The fixed end of each drive spring in a switchgear unit needs a support that rocks between two plates while the spring's 10 mm guide rod slides through it. From the front face of the rear plate, its bushes of 12.17 mm bore lie at -4 to 0 mm and 61 to 65 mm, and the rod crosses the axis at 44.5 mm; the spring presses on a 30 mm washer whose seat must lie 8 mm from the axis, with up to 60 N/mm × 45.5 mm = 2.7 kN. In one of the seven places a sleeve with a 10.23 mm tail is pressed in instead of the rod, and in another an interlock link passes 9.4 mm from the axis, between 3.7 and 6.8 mm. The drives are greased and work at -25 to 40 °C; 7,000 supports are needed a year.

A cross hole through a round bar lets the guide rod slide while the bar itself rocks, so one piece does both jobs. It is turned from 42CrMo4, then a flat is milled and the hole reamed.

The body is 20 mm thick. The 10.2 mm hole gives the rod 0.2 mm of play and still grips the sleeve's tail. This is also the weakest section: the front bush carries 2,730 × 46/64.5 = 1.95 kN, which 18.5 mm away makes 36 N m, or about 165 MPa in what the hole leaves. Tempered steel has ample reserve for shocks.

The flat lies 8 mm from the axis and is 33 mm long, so the 30 mm washer rests on it over its whole length.

Journals of 12 mm run in the bushes, and the shoulders beside them leave 0.2 mm at each end. Next to the rear journal the body is necked to 16 mm up to 8 mm from the plate. At 20 mm it would foul the link; the neck clears it by 1.4 mm.

The model, in CadQuery:

```python
"""Trunnion. Its neck lets the lock link pass."""

import cadquery as cq

PLATE_T = 3
PLATE_GAP = 62
DECK = PLATE_GAP + PLATE_T
EARTH_LAYER = 7
SPRING_LAYER = 44.5
HUB_D = 16
PIN_D = 10
EYE_D = 12
BUSH_FLANGE = 1
FRONT_SHOULDER = PLATE_GAP - BUSH_FLANGE - 0.2
TRUNNION_FLAT = 8

edge = 0.5

# A stepped round along z with chamfered ends
profile = [
    (0, -PLATE_T),
    (EYE_D / 2 - edge, -PLATE_T),
    (EYE_D / 2, -PLATE_T + edge),
    (EYE_D / 2, 0.2),
    (HUB_D / 2, 0.2),
    (HUB_D / 2, EARTH_LAYER + 1),
    (10, EARTH_LAYER + 1),
    (10, FRONT_SHOULDER),
    (EYE_D / 2, FRONT_SHOULDER),
    (EYE_D / 2, DECK - edge),
    (EYE_D / 2 - edge, DECK),
    (0, DECK),
]
part = cq.Workplane("XZ").polyline(profile).close().revolve(360, (0, 0, 0), (0, 1, 0))

flat = (
    cq.Workplane("XY")
    .box(12 - TRUNNION_FLAT, 24, PLATE_GAP - (SPRING_LAYER - 17), centered=(False, True, False))
    .translate((TRUNNION_FLAT, 0, SPRING_LAYER - 17))
)
pin_hole = (
    cq.Workplane("YZ")
    .center(0, SPRING_LAYER)
    .circle((PIN_D + 0.2) / 2)
    .extrude(12, both=True)
)

result = part.cut(flat).cut(pin_hole)
```
